Each side of a camera yoke has a round service opening, through which the screws of the tilt axis are driven. This part closes it against spray and comes out by hand for repairs.

- The opening is 34 mm across, in a printed nylon wall 1.5 mm thick. z = 0 on the outside of that wall.
- Behind it lie screw heads and leads that move, so the middle must stay clear.
- No load except wind, vibration and a fingernail.
- Sun, rain and frost.
- 600 a year, two to an aircraft.

Something that seals, snaps in and is prised out again wants to be rubber, and EPDM stands sun and frost. It is pressed in a mould with two slides, which form the groove behind the bead.

A 38 mm disc, about 2 mm thick, covers the edge of the opening by 2 mm all round. Below it a neck of 34 mm fills the hole for exactly the wall's 1.5 mm. Then comes a bead of 35.2 mm, which catches 0.6 mm behind the wall on every side. From there the plug tapers to 33.4 mm at its tip, so it finds the hole and squeezes in under a thumb.

The plug is a ring, hollow inside a diameter of 30.8 mm. That keeps the middle clear for screw heads and leads, and lets the bead fold inward as it passes the wall.

CAD program (FreeCAD, mm):

```python
"""Hub cap."""

import FreeCAD as App
import Part
from FreeCAD import Vector
from math import atan2, cos, pi, sin, tan

YOKE_WALL = 1.5
HUB_CAP = (38, 34)

# z = 0 on the hub; its bead catches behind the hub's wall
r = HUB_CAP[1] / 2

# the rim's rounded corner, between the outer wall and the slightly conical top
rim = 1.5
slope = atan2(2.2 - 2, HUB_CAP[0] / 2)
x = HUB_CAP[0] / 2 - rim
centre = Vector(x, 0, 2.2 - x * tan(slope) - rim / cos(slope))
start, middle, end = [centre + Vector(rim * cos(a), 0, rim * sin(a))
                      for a in (0, (pi / 2 - slope) / 2, pi / 2 - slope)]

section = Part.makePolygon([
    end,
    Vector(0, 0, 2.2),
    Vector(0, 0, 0),
    Vector(r - 1.6, 0, 0),
    Vector(r - 1.6, 0, -3.6),
    Vector(r - 0.3, 0, -3.6),
    Vector(r + 0.6, 0, -YOKE_WALL - 0.5),
    Vector(r + 0.6, 0, -YOKE_WALL),
    Vector(r, 0, -YOKE_WALL),
    Vector(r, 0, 0),
    Vector(HUB_CAP[0] / 2, 0, 0),
    start,
])
corner = Part.Arc(start, middle, end).toShape()
face = Part.Face(Part.Wire(section.Edges + [corner]))
cap = face.revolve(Vector(0, 0, 0), Vector(0, 0, 1), 360)

result = cap
Part.show(result)
```
